- Keeps a moving cable chain from wandering off the back of its trough.
- Datum: rear edge of the trough floor, and its end at the chain's fixed end.
- The floor is flat and 2,448 mm long. Fixing holes for M4 screws lie 12 mm in from the edge, at 121, 846, 1,571 and 2,296 mm.
- Chain: links 54 mm high. Its side runs 5 mm in from the edge, and it rests on whatever lies on the floor there, so that surface must be level, with no heads standing up.
- One M5 screw of the chain's fixed end passes down 13 mm from the datum end, also 12 mm in.
- Side load: a light push as the chain rolls at up to 2.5 m/s.
- Dry hall, bare metal edges within a fitter's reach.
- 150 a year.

A light push along 2.4 m asks for a plain angle. It is an extruded 6063 section, sawn and then drilled in a jig, and anodised so that the rubbing chain does not blacken it.

The upright is 4 mm thick and stands flush with the floor's edge. It leaves 1 mm beside the chain: close enough to guide it, with room to roll in and out. At 36 mm overall it rises 32 mm above its foot, past the middle of the 54 mm links, so a leaning link still meets it.

The foot is 22 mm wide and points inward, under the chain. That puts the fixing holes over those in the floor, and gives the chain a smooth runner to lie on. The four M4 screws are countersunk for the same reason; 4 mm is thick enough to sink their heads.

A plain 5.5 mm hole near the end lets the chain's own screw through.

Left square, the upright's top and the sawn ends could cut a fitter's hand. The section's outer corners therefore have a 0.5 mm radius, which comes with the extrusion, and the sawn ends are deburred before anodising.

CAD program (CadQuery, mm):

```python
"""Rear trough wall."""

import cadquery as cq

CLEARANCE = {3: 3.4, 4: 4.5, 5: 5.5, 6: 6.6, 8: 9, 10: 11}
COUNTERSINK = 2.24
TROUGH_START, TROUGH_LENGTH, TROUGH_WIDTH = 112, 2448, 150
ANGLE_FOOT, ANGLE_HEIGHT, ANGLE_THICK, TROUGH_ROWS = 22, 36, 4, 63
ANGLE_RADIUS = 0.5  # on the section's outer corners, to spare the fitter's hands; the sawn ends are deburred
SUPPORT_X = [205 + 725 * k for k in range(4)]
SUPPORT_SCREW_X = 28
END_LENGTH = 34
END_SCREW = 23

TROUGH_SCREW_X = [x + SUPPORT_SCREW_X - TROUGH_START for x in SUPPORT_X]
CHAIN_SCREW_X = 2 + END_LENGTH - END_SCREW

y = -(TROUGH_WIDTH / 2 - TROUGH_ROWS)

inner_corner = cq.Vector(TROUGH_LENGTH / 2, -ANGLE_THICK, ANGLE_THICK)

result = (
    cq.Workplane("YZ")
    .polyline([
        (0, 0),
        (0, ANGLE_HEIGHT),
        (-ANGLE_THICK, ANGLE_HEIGHT),
        (-ANGLE_THICK, ANGLE_THICK),
        (-ANGLE_FOOT, ANGLE_THICK),
        (-ANGLE_FOOT, 0),
    ])
    .close()
    .extrude(TROUGH_LENGTH)
    .edges("|X")
    .filter(lambda e: (e.Center() - inner_corner).Length > 0.1)  # all but the inner corner
    .fillet(ANGLE_RADIUS)
    .copyWorkplane(cq.Workplane("XY", origin=(0, 0, ANGLE_THICK)))
    .pushPoints([(x, y) for x in TROUGH_SCREW_X])
    .cskHole(CLEARANCE[4], COUNTERSINK * 4, 90)
    .copyWorkplane(cq.Workplane("XY", origin=(0, 0, ANGLE_THICK)))
    .pushPoints([(CHAIN_SCREW_X, y)])
    .hole(CLEARANCE[5])
)
```
